A tall column has a lift belt running up its right side, and that side needs closing against powder. One a machine, 80 a year.

Measure x and y from the column's middle, y to the rear, and z from its foot. The column is 2,917 mm tall, with a cap plate on top. Five M5 standoffs end at x = 206.5, y = -45, z = 169, 809, 1,449, 2,089 and 2,729. At the rear, a corner strip has its outer face at x = 206.5, from y = 73.5 to 91.5, and wants its edge covered.

The belt's front run passes outside at y = -96 and beyond; a clamp on it sweeps x = 173 to 213 up to y = -88.5. The top wheel, 132 mm across, has its axis at y = -41.5, z = 2,845 and reaches x = 205.5; the fixed cap on its axle, 28 mm across, reaches x = 206. The panel must hold no charge. Stay inside x = 225.

The job is a light panel nearly 3 m long that clears a moving clamp and a wheel. I fold it from 1.52 mm DC01: laser-cut, one bend on the brake, painted grey, with bare screw seats so that it is earthed.

The side lies flat on the standoffs and runs back to y = 91.5, over the corner strip. The front turns in at y = -85, 3.5 mm behind the clamp's path, and the 23 mm lip stiffens the long edge.

The top wheel reaches y = -107.5, through that lip. So the lip is cut away from z = 2,779, the wheel's lowest point, up to the top. The wheel's rim still has 1 mm to the side panel. But the top one of the five standoffs is at z = 2,729, 50 mm below the wheel. On those alone the panel's last 187 mm stand free, the top 137 mm of them without a lip, and can bend onto the turning rim. So the panel has a sixth hole at y = 15, z = 2,900, and I ask the column's designer for a sixth standoff there, which is 8 mm clear of the wheel. That holds the panel behind the axle, but its front edge, over the rim, is still some 90 mm from the line between the top two screws. So I also ask the axle's designer to make the fixed cap 0.5 mm thicker, to reach x = 206.5 and bear the panel some 50 mm from that edge. Taken as a strip 100 mm wide that reaches 52 mm past the cap, with its screws 80 mm behind, the edge then takes some 50 N to bend in by 1 mm. The strip weighs 0.6 N, so shaking doesn't bring it to the rim; a hand's push still could.

The panel is 2,916.5 mm long, 0.5 short of the cap. Its six holes for the M5 screws are 6.6 mm. Holes of 5.5 mm are too tight: they allow 0.5 mm of mismatch between the end holes, 2,731 mm apart, and 20 K of warming alone takes 0.6 mm, since the aluminium column grows more than the steel panel. At 6.6 mm they allow 1.6 mm, and the screws' 9.5 mm heads still cover them.

The model, in CadQuery:

```python
"""Right column cover. x counts from its outer face."""

import cadquery as cq

T15 = 1.52
P13 = 12.7
COVER_HOLE = 6.6  # wide for M5, since the aluminium column grows more than the steel panel
BELT_PITCH = 14
RIM_D = 132
BACK_Y = 90
COLUMN_X = 176.5
COLUMN_L = 2917
STANDOFF_L = 30
COVER_X = COLUMN_X + STANDOFF_L + T15
COVER_FRONT_Y = -85
COVER_FRONT_X = 185
PULLEY_Z = 370
LIFT_SPAN = 209 * BELT_PITCH
SHOE_TOP_Z = 438
COLUMN_Z = SHOE_TOP_Z + P13
COVER_SIDE_SCREWS = [(-45, 620 + 640 * k) for k in range(5)] + [(15, 3351)]  # the last one beside the top wheel
COVER_L = COLUMN_L - 0.5


# Folded sheet, inner radius one thickness
cover = (
    cq.Workplane("XY")
    .moveTo(COVER_FRONT_X - COVER_X, COVER_FRONT_Y)
    .lineTo(-2 * T15, COVER_FRONT_Y)
    .tangentArcPoint((0, COVER_FRONT_Y + 2 * T15), relative=False)
    .lineTo(0, BACK_Y + T15)
    .lineTo(-T15, BACK_Y + T15)
    .lineTo(-T15, COVER_FRONT_Y + 2 * T15)
    .tangentArcPoint((-2 * T15, COVER_FRONT_Y + T15), relative=False)
    .lineTo(COVER_FRONT_X - COVER_X, COVER_FRONT_Y + T15)
    .close()
    .extrude(COVER_L)
)

# Front flange cut away at the top wheel
notch_z = round(PULLEY_Z + LIFT_SPAN - RIM_D / 2 - COLUMN_Z)
notch = (
    cq.Workplane("XY", origin=(-STANDOFF_L, COVER_FRONT_Y, notch_z))
    .box(STANDOFF_L, 4 * T15, COLUMN_L - notch_z, centered=False)
)

# Side screw holes
holes = (
    cq.Workplane("YZ")
    .pushPoints([(y, z - COLUMN_Z) for y, z in COVER_SIDE_SCREWS])
    .circle(COVER_HOLE / 2)
    .extrude(-T15)
)

result = cover.cut(notch).cut(holes)
```
